Each driven wheel of a robot vacuum takes its torque from this last gear. 200,000 are needed a year, and they run greased in a closed case. Distances are along the wheel's axis from the case's joint face, outboard positive, in mm.
- Reduce 4:1 from an acetal pinion: 14 teeth, module 0.7, shift +0.4, 20°, axis 24.5 away, from 5.7 to 13.
- Torque 0.2 N m, peak 0.7, at 80 rpm, both ways.
- Bearings: 685, bore 5, from −4.7 to 0.3; 6800, bore 10, from 13.8 to 18.8.
- Wheel: its hub has a hexagonal bore from 18.8 to a web at 27.5, 8.1 mm across flats at its mouth and 7.9 at the web. A 2.9 x 13 thread-forming screw through the web, head at 29.7, holds it on.
- Room for the toothed part: 5.7 to 13.5.

At 4:1 the 14-tooth pinion needs 56 teeth, shifted by −0.4 to keep the 24.5 mm centres. At peak they carry 0.7 / 0.0196 = 36 N. On a 6.5 mm face, with a form factor of 0.35, that is about 22 MPa. That factor is for rounded roots; in sharp corners nylon cracks. So they are rounded by 0.2 mm; the pinion's tips clear the roots by 0.24 mm, so there is room.

I choose nylon because the pinion is acetal, and unlike plastics wear each other less. But nylon grows by about 0.6% as it takes up moisture from dry to room humidity. That is 0.12 mm at the pitch radius, and takes 0.09 of the 0.1 mm backlash. So the mould must be cut to give the drawn sizes on conditioned gears, not on dry ones. Gear, shaft and wheel drive are one injection moulding, so the torque crosses no pressed joint.

The journals are 5.06 and 10.08 mm, a light press in the bearings' bores. An 8 mm hexagon drives the wheel. It tapers to 7.8 mm at its tip, at the same draft as the wheel's bore, and so keeps 0.1 mm of play all along. It ends 0.6 mm short of the wheel's web, which leaves room for the gate's scar and lets the screw pull the hub against the bearing's inner ring.

The shaft is hollow from the inboard end and the wheel is recessed to a 2.5 mm web, so that the rim shrinks evenly and the teeth stay round. The hub is still thick: the wall round the bore is 3.8 mm in the 10 mm journal and 5 mm in the collar beside it. It can sink there and lose some of the bearing's press, so the mould's journal must be cut small at first and opened to size by the first mouldings.

The model, in CadQuery:

```python
"""Output gear. With its own shaft: journals for a 685 and a 6800 bearing, and a hexagon for the wheel.
z runs outboard along the axis; the case's joint face, from which the brief measures, is at z = 91.5 (CASE_X)."""

from math import acos, cos, degrees, pi, radians, sin, tan
import cadquery as cq

RIB_DRAFT = 0.6
SCAR = 0.6
PILOT_D = 2.3
STAGES = [(0.5, 12, 48), (0.6, 13, 50), (0.7, 14, 56)]  # module, pinion, wheel: 61.5 to 1
SHIFT = 0.4
BACKLASH = 0.14
TOOTH_ROOT_R = 0.2  # stays below the pinion's tips, which clear the roots by 0.24
CASE_X = 91.5
CASE_FACE = 107
OUTER_LAYER = (97.7, 104.5)
HUB_AF = 8
HUB_END = 119


def polar(r, angle):
    return r * cos(radians(angle)), r * sin(radians(angle))


def lean(height, draft):
    return height * tan(radians(draft))


def level(z):
    return cq.Workplane("XY", origin=(0, 0, z))


def turned(*points):
    """Revolves a profile of (radius, level) about the z axis."""
    return cq.Workplane("XZ").polyline(points).close().revolve(360, (0, 0), (0, 1))


def pilot(mouth, end, d=PILOT_D):
    """Drafted hole for a thread-forming screw, with a lead-in."""
    way, r = 1 if end > mouth else -1, d / 2 + 0.03
    return turned((0, end), (r - lean(abs(end - mouth), RIB_DRAFT), end), (r, mouth + way * 0.4), (r + 0.4, mouth), (0, mouth))


def teeth(module, count, shift):
    """An involute spur gear's outline, 20 degrees, with a tooth on the x axis and rounded roots."""
    pitch, angle = module * count / 2, radians(20)
    base, tip, root = pitch * cos(angle), pitch + module * (1 + shift - 0.1 * (shift > 0)), pitch - module * (1.25 - shift)
    involute = lambda r: tan(acos(base / r)) - acos(base / r)
    half = lambda r: degrees((pi / 2 + 2 * shift * tan(angle) - BACKLASH / 2) / count + involute(pitch) - involute(max(r, base)))
    middle_r = (root + tip) / 2
    profile = cq.Workplane("XY")
    for k in range(count):
        middle = 360 * k / count
        start = polar(root, middle - half(root))
        profile = profile.lineTo(*start) if k else profile.moveTo(*start)
        profile = (
            profile.threePointArc(polar(middle_r, middle - half(middle_r)), polar(tip, middle - half(tip)))
            .lineTo(*polar(tip, middle + half(tip)))
            .threePointArc(polar(middle_r, middle + half(middle_r)), polar(root, middle + half(root)))
        )
    return (
        cq.Sketch()
        .face(profile.close().val())
        .vertices()
        .filter(lambda v: v.Center().Length < root + 0.01)
        .fillet(TOOTH_ROOT_R)
        .reset()
    )


def gearwheel(stage):
    return teeth(*STAGES[stage][::2], -SHIFT)


low, high = OUTER_LAYER
inner, outer = CASE_X + 0.3, CASE_FACE - 1.7

wheel = level(low).placeSketch(gearwheel(2)).extrude(high - 0.3 - low)
recess = level(low).circle(16).extrude(high - 2.8 - low, taper=3)
shaft = turned(
    (0, inner - 4.9),
    (2.2, inner - 4.9),
    (2.53, inner - 4.5),
    (2.53, inner),
    (3.2, inner),
    (3.5, high - 2.8),
    (6.2, high - 0.3),
    (6.2, outer),
    (5.04, outer),
    (5.04, outer + 4.6),
    (4.6, outer + 5),
    (0, outer + 5),
)
hexagon = level(outer + 5).polygon(6, HUB_AF / cos(pi / 6)).extrude(HUB_END - SCAR - (outer + 5), taper=RIB_DRAFT)
bore = level(inner - 4.9).circle(1.4).extrude(CASE_FACE - (inner - 4.9), taper=RIB_DRAFT)

result = (
    wheel.cut(recess)
    .union(shaft)
    .union(hexagon)
    .cut(pilot(HUB_END - SCAR, CASE_FACE))
    .cut(bore)
)
```
